A cart's front panel has a large opening behind which the power button, status light and speaker sit. This plate covers the opening and carries all three.

Datum: centre of the opening's lower edge, seen from the front.
- The opening is 100 mm wide and 192 high. The plate is glued to the panel round it. The panel's face begins to curve back 202 mm above the datum.
- Button: 19 mm threaded neck at height 173, clamped by a nut behind. An oval trim, 104 x 42 mm, is glued round it in front.
- Light: 38 x 5 mm with corners of 2, at height 127, pushed through from behind.
- Speaker: 88 mm across, its cone 74, glued behind at height 56. Sound must get out.
- Pressed by thumbs, wiped with disinfectant. 120 a year.

The plate is flat and full of holes, so laser cutting makes it in one step. I use 5052 aluminium, 2.5 mm thick: stiff under a thumb, and thin enough for the button's nut. It is tumbled to take off the edges, then painted.

It measures 136 x 236 mm with corners of 20. That overlaps the opening by 18 mm at the sides, 30 below and 14 above for the glue. The top edge runs 4 mm past the start of the panel's curve, where the gap is only about 0.13 mm, and glue fills it.

The button's hole is 19.3 mm, and the light's slot is 0.15 mm larger all round. For the speaker I cut 34 holes of 3 mm, all centred over the cone; they open about 240 mm². Another 54 would complete the rectangle, but 32 of those would lie wholly beyond the speaker's rim and open into the cabinet, so disinfectant could get in when the plate is wiped. I leave all 54 out, and the speaker's rim is glued all round.

CAD program (CadQuery, mm):

```python
"""Panel insert, seen from the front. y is the height over the floor: the brief's datum is at x = 0, y = 630. The back is at z = 0."""

import math
import cadquery as cq

INSERT_W = 136
INSERT_Z = (600, 836)
INSERT_T = 2.5
BUTTON_Z = 803
BUTTON_D = 19
LIGHT = (38, 5)
LIGHT_Z = 757
SPEAKER_Z = 686
CONE_D = 74  # holes beyond the speaker would let disinfectant into the cabinet


def window(width, height, y, r):
    return (
        cq.Workplane("XY")
        .center(0, y)
        .rect(width, height)
        .extrude(INSERT_T)
        .edges("|Z")
        .fillet(r)
    )


plate = window(INSERT_W, INSERT_Z[1] - INSERT_Z[0], sum(INSERT_Z) / 2, 20)
light = window(LIGHT[0] + 0.3, LIGHT[1] + 0.3, LIGHT_Z, 2.15)
speaker = [
    (x + s, SPEAKER_Z + 9.5 * row)
    for x in (-39, -13, 13, 39)
    for s in (-4, 4)
    for row in range(-5, 6)
    if math.hypot(x + s, 9.5 * row) < CONE_D / 2
]

result = (
    plate.cut(light)
    .faces(">Z")
    .workplane(origin=(0, 0, 0))
    .pushPoints([(0, BUTTON_Z)])
    .hole(BUTTON_D + 0.3)
    .pushPoints(speaker)
    .hole(3)
)
```
